- Rear half of a turning drum that stores 7 m of wet steel drain cable.
- Datum: the drum's rear face, on its axis. Distances run forward.
- Driven by a hub with three rounded lobes at 120 degrees, reaching about 32 mm from the axis. It tapers 6 degrees a side and enters 24 mm; a screw head on it reaches 27.9 mm. Torque is 2.6 N·m.
- The front half meets it at 48 mm, 161 mm across, to be joined for good and watertight. Its recess is 158.5 mm across at the mouth and 3 mm deep.
- The cable's end is an eye for a 3.9 x 13 mm tapping screw, 12 mm off the axis and 45 mm forward.
- A drain 60 mm off the axis takes an M10 plug with a 17 x 3.5 mm head, a 12 x 1.5 mm O-ring and an 11 x 10 mm threaded insert. Nothing may stick out behind.
- A fixed cage leaves 83 mm of radius round the seam.
- 60,000 a year.

HDPE suits a wet drum: it is tough, hardly takes up water and welds well. The socket and the drain seat need true faces, so I injection mould this half.

The wall is 2.5 mm with rounded corners. A three-lobed socket, 29 mm deep, follows the hub and clears its screw by about 1 mm. Its three flats are pushed near their ends, with a lever of about 14 mm, so 2.6 N·m puts some 62 N on each.

On the socket's inner side stands a boss for the anchor screw, braced by crossed ribs. Its pilot hole stops short of the socket, so the drum stays closed there.

The drain's seat is sunk 3.6 mm, which hides the plug's head. The O-ring's groove is 1.15 mm deep and squeezes it by 0.35 mm, about 23%. A thick boss surrounds the insert.

At the seam a lip, 3 mm long and 1.2 mm thick, enters the other half and centres it for welding.

The model, in CadQuery:

```python
"""Drum back. X runs rearward along the drum's axis, and the rear face, the brief's datum, lies at x = 58."""

from math import cos, radians, sin, tan
import cadquery as cq

WALL = 2.5
DRAFT = 1.5
FINE = 0.5
PILOT = 3.2
BOSS = 8.4
DRUM_SEAM = 10
DRUM_R = 80.5
DRUM_REAR = 58
SOCKET_CORNER = 16
SOCKET_R = 48 - 2 * SOCKET_CORNER  # to the centres of the corner arcs
SOCKET = [(SOCKET_R * cos(radians(a)), SOCKET_R * sin(radians(a))) for a in (90, 210, 330)]
SOCKET_DEEP = 29
SOCKET_TAPER = 6
ANCHOR = (13, 0, 12)
DRAIN_Z, DRAIN_SEAT, DRAIN_D, GLAND = -60, DRUM_REAR - 3.6, 10, 1.15  # plug and key pass through a window of the cage


def peg(x, y, z, d, height, draft=FINE):
    """A round prism along X that narrows by draft."""
    start, way = cq.Vector(x, y, z), cq.Vector(1 if height > 0 else -1, 0, 0)
    if not draft:
        return cq.Solid.makeCylinder(d / 2, abs(height), start, way)
    return cq.Solid.makeCone(d / 2, d / 2 - abs(height) * tan(radians(draft)), abs(height), start, way)


def socket(wall, deep):
    return (
        cq.Workplane("YZ", origin=(DRUM_REAR, 0, 0))
        .polyline(SOCKET)
        .close()
        .offset2D(SOCKET_CORNER + wall / cos(radians(SOCKET_TAPER)))
        .extrude(-deep, taper=SOCKET_TAPER)
    )


drum = (
    cq.Workplane("XY")
    .polyline([(DRUM_SEAM - 8, 0), (DRUM_SEAM - 8, DRUM_R + 0.15), (52, DRUM_R - 0.75), (DRUM_REAR, 71), (DRUM_REAR, 0)])
    .close()
    .revolve(360, (0, 0, 0), (1, 0, 0))
    .edges(cq.selectors.NearestToPointSelector((DRUM_REAR, 0, 0)))
    .fillet(7)
    .edges(cq.selectors.NearestToPointSelector((52, 0, 0)))
    .fillet(9)
    .faces("<X")
    .shell(-WALL)
    .union(socket(WALL, SOCKET_DEEP + WALL))
    .cut(socket(0, SOCKET_DEEP))
)

# welding lip
lip = (
    cq.Workplane("XY")
    .polyline([(0, DRUM_R - 1.4), (DRUM_SEAM, DRUM_R - 1.25), (DRUM_SEAM, 90), (0, 90)])
    .close()
    .revolve(360, (0, 0, 0), (1, 0, 0))
)
front = cq.Workplane("XY", origin=(-9, 0, 0)).box(DRUM_SEAM - 3 + 9, 180, 180, centered=(False, True, True))
drum = drum.cut(front).cut(lip)

# the cable's anchor
x, y, z = ANCHOR
floor = DRUM_REAR - SOCKET_DEEP - 1
drum = drum.union(peg(x, y, z, BOSS, floor - x, -FINE))
rib = floor - x - 2
spread = 2 * rib * tan(radians(FINE))
for length, height in ((22, 1.6), (1.6, 22)):
    drum = drum.union(
        cq.Workplane("YZ", origin=(floor, y, z))
        .rect(length + spread, height + spread)
        .extrude(-rib, taper=FINE)
    )
drum = drum.cut(peg(x, y, z, PILOT, 13))

# The plug lies sunk in the turning drum, over its O-ring and a brass insert
drum = (
    drum.union(peg(DRUM_REAR - 1, 0, DRAIN_Z, 23, DRAIN_SEAT - DRUM_REAR - 2, 1))
    .union(peg(DRAIN_SEAT - GLAND, 0, DRAIN_Z, 17.5, -DRAIN_D, 1))
    .cut(peg(DRAIN_SEAT, 0, DRAIN_Z, 18, 5, -DRAFT))
    .cut(peg(DRAIN_SEAT, 0, DRAIN_Z, 15.4, -GLAND, 0))
    .cut(peg(DRAIN_SEAT, 0, DRAIN_Z, DRAIN_D + 1, -GLAND - DRAIN_D, 0))
)

result = drum
```
